- Ties the two side frames of a hardtop stand together at the base; one at the front, one at the rear.
- Datum: the left castor stem. The right one is 702 mm away. Both are M10 and stand 19 mm above the rails.
- Each end lies on a rail 35 mm wide, centred on the stem, under a flange nut 10 mm high and 22 mm across.
- The ends should not stick out past the rails.
- When someone pushes the stand sideways with 100 N at the handle, each end has to pass on about 10 Nm of bending in the vertical plane.
- The frames are welded, so stem positions scatter a little.
- Washed and powder coated, for a damp garage.
- 6,000 a year.

The bending at the ends decides this part. A 16 x 2 mm tube pressed flat gives an end 24 mm wide and 4 mm thick, with a section modulus of 64 mm³. Then 10 Nm makes about 160 MPa, which S355 carries with a factor of two. With a 1.2 mm wall the flat would be 2.4 mm thick and see over 400 MPa.

That thick, strong wall is pressed hot, because its sharp folds could split cold. Each flat is 38 mm long, so it covers the rail's full 35 mm before the tube begins to swell. It lies level with the tube's underside, and the whole bar sits above the rails. With the nut on top, 14 of the stem's 19 mm are used.

Overall length is 737 mm, flush with the rails' outer faces. The 11 mm holes take up the scatter, and a 3 mm drain near each end empties the wash.

CAD program (CadQuery, mm):

```python
"""Cross bar. The origin is the middle of the bar, on the tube's axis: the left stem is at x = -351, the rails' tops at z = -8."""

from math import pi
import cadquery as cq

TUBE_W = 35
BOLT_HOLE = 11
BAR_L, BAR_D, TIE_FLAT = 737, 16, 38
TRACK = BAR_L - TUBE_W
TAPER_L, FLAT_R = 1.2 * BAR_D, 0.4
DRAIN_D, DRAIN_AT = 3, 75  # let the wash out before coating, and mark the underside
TIE_WALL = 2


def rounded_rect(width, thick, radius):
    return cq.Sketch().rect(width, thick).vertices().fillet(radius).reset()


def taper(x, z, width, thick, inset):
    """From the round tube to the flat that begins at x, z; `inset` gives the bore."""
    corners = [45 + 90 * k + side * 43 for k in range(4) for side in (-1, 1)]
    ring = cq.Wire.assembleEdges(
        [
            cq.Edge.makeCircle(BAR_D / 2 - inset, cq.Vector(0, 0, 0), cq.Vector(0, 0, 1), a, b)
            for a, b in zip(corners, corners[1:] + [corners[0] + 360])
        ]
    ).moved(cq.Plane.named("YZ", origin=(x - TAPER_L, 0, 0)).location)
    section = rounded_rect(width - 2 * inset, thick - 1.9 * inset, FLAT_R / 10 if inset else FLAT_R)
    flat = section.wires().val().moved(cq.Plane.named("YZ", origin=(x - inset / 2, 0, z)).location)
    return cq.Workplane(obj=cq.Solid.makeLoft([flat, ring]))


def half_bar(span, end, wall, length, side):
    """From the middle of a bar along x to its flat."""
    half, width, thick = span / 2 + end, pi * (BAR_D - wall) / 2 + wall, 2 * wall
    shoulder, z = half - length, side * (BAR_D - thick) / 2
    outside, bore = (taper(shoulder, z, width, thick, inset) for inset in (0, wall))
    tube = (
        cq.Workplane("YZ")
        .circle(BAR_D / 2)
        .circle(BAR_D / 2 - wall)
        .extrude(shoulder - TAPER_L)
    )
    tab = (
        cq.Workplane("YZ", origin=(shoulder, 0, z))
        .placeSketch(rounded_rect(width, thick, FLAT_R))
        .extrude(length)
    )
    return (
        outside.cut(bore)
        .union(tube)
        .union(tab)
        .copyWorkplane(cq.Workplane("XY", origin=(span / 2, 0, BAR_D)))
        .hole(BOLT_HOLE)
        .copyWorkplane(cq.Workplane("XY", origin=(half - DRAIN_AT, 0, 0)))
        .hole(DRAIN_D, BAR_D)
    )


# hole to hole, hole to end, wall of the tube, length of the flat, pressed to the underside (-1)
right = half_bar(TRACK, TUBE_W / 2, TIE_WALL, TIE_FLAT, -1)
left = right.rotate((0, 0, 0), (0, 0, 1), 180)

result = left.union(right)
```
